This part is the back and both sides of a wall-hung electrical cabinet. 2,000 are needed a year. Measure from the wall face, the upright centre line and mid-height.

- Hangs a 25 kg panel on four M8 bolts at 330 x 560.
- Takes four welded M8 studs on the back, at 310 x 510.
- A roof and a floor are welded in at the ends, 600 apart over all, and continue the sealing line.
- The door is 398 x 598. Its sheet's back is 198 from the wall and its rim ends at 181. It carries foam 10 wide and 5 thick, centred on a frame 358.5 x 558.5, to be squeezed 25 to 40%.
- Hinge castings are welded to an upright face 180 right of centre; their pins stand 192 from centre and 187 from the wall.
- Two lock tongues at heights ±229 pull forward with 80 N each on a face 175.5 from the wall, reaching 193 left of centre.
- Splashed, dusty room; hands reach inside.

The sealing line, the hinges and the locks all need a stiff edge round the door, so I fold that edge out of the side walls. One sheet of 1.5 mm DC01 makes back and sides, with no upright seam to weld or leak. At this volume it is laser cut and folded, lips first, then powder coated after welding.

Each side turns inward 20 mm at 177 from the wall, 4 mm short of the door's rim. The lock tongues bear behind this flange. It then turns forward into a lip that ends at 194.7. That leaves 3.3 mm for the 5 mm foam, a squeeze of 34%. The lip's outer face lies 180 from centre, where the hinge castings are welded, and the gutter outside it hides them.

The flanges are cut at 45 degrees at top and bottom to meet the rims of roof and floor. Wall holes are 8.5. The lips and the top and bottom edges are broken 0.2 mm, because hands meet them.

CAD program (build123d, mm):

```python
"""Body. Back and both sides, each side folded into a flange and a sealing lip."""

from build123d import *

CUT = Mode.SUBTRACT
WIDTH, HEIGHT, DEPTH = 400, 600, 200
SHEET, BEND = 1.5, 1.5
FOLD = SHEET + BEND
EDGE_BREAK = 0.2  # on the cut edges that a hand meets
BODY_DEPTH = 177
RIM, LIP_DEPTH = 20, 194.7  # gutter and sealing lip
WALL_HOLE, WALL_HOLES = 8.5, (165, 280)


def corners(x, y):
    return [(i * x, j * y) for j in (1, -1) for i in (-1, 1)]


def disc(diameter):
    with BuildSketch() as shape:
        Circle(diameter / 2)
    return shape.sketch


def folded(points, thickness, radius):
    """Section of a bent strip: one face runs through the points, and the metal lies to its left."""
    face = [Vector(*point) for point in points]
    ways = [(b - a).normalized() for a, b in zip(face, face[1:])]
    lefts = [Vector(-way.Y, way.X) for way in ways]
    back = [p + (a + b) * thickness / (1 + a.dot(b)) for p, a, b in zip(face, lefts[:1] + lefts, lefts + lefts[-1:])]
    outer = [a.cross(b).Z > 0 for a, b in zip(ways, ways[1:])]
    with BuildSketch() as shape:
        with BuildLine():
            FilletPolyline(*face, radius=[radius + thickness * out for out in outer])
            FilletPolyline(*back, radius=[radius + thickness * (not out) for out in outer])
            Line(face[0], back[0])
            Line(face[-1], back[-1])
        make_face()
    return shape.sketch


def prism(sketch, start, end, at=((0, 0),), draft=0, mode=Mode.ADD, blend=0):
    """Extrudes a sketch from one level to another at each place, narrowing by the draft as it goes; blend rounds its far end."""
    solid = extrude(sketch, abs(end - start), dir=(0, 0, 1), taper=draft, mode=Mode.PRIVATE).solid()
    if blend:
        solid = solid.fillet(blend, solid.edges().group_by(Axis.Z)[-1])
    with Locations(*[(x, y, start) for x, y in at]):
        add(solid if end > start else solid.mirror(Plane.XY), mode=mode)


def across(sketch, plane, width, at=((0, 0),), mode=Mode.ADD):
    """Extrudes a sketch evenly to both sides of an upright plane at each place."""
    solid = extrude(plane * sketch, width / 2, both=True, mode=Mode.PRIVATE)
    with Locations(*at):
        add(solid, mode=mode)


deburred = True

side, lip = WIDTH / 2, WIDTH / 2 - RIM
right = [(side, 0), (side, BODY_DEPTH), (lip, BODY_DEPTH), (lip, LIP_DEPTH)]
mitre = [(lip + BEND, HEIGHT / 2 - RIM + BEND), (side - FOLD, HEIGHT / 2 - FOLD), (side - FOLD, HEIGHT / 2)]
with BuildPart() as body:
    across(folded([(-x, z) for x, z in right[::-1]] + right, SHEET, BEND), Plane.XZ, HEIGHT)
    with BuildSketch(Plane.XY.offset(BODY_DEPTH - FOLD)):
        Polygon(*mitre, *[(-x, y) for x, y in mitre[::-1]], align=None)
        mirror(about=Plane.XZ)
    extrude(amount=DEPTH, mode=CUT)
    prism(disc(WALL_HOLE), 0, SHEET, corners(*WALL_HOLES), mode=CUT)
    if deburred:
        chamfer(body.edges().filter_by(Axis.Y).group_by(Axis.Z)[-1], EDGE_BREAK)  # the lips
        chamfer(body.edges().filter_by(Axis.X).group_by(Axis.Z)[0], EDGE_BREAK)  # top and bottom, on round both sides

result = body.part
```
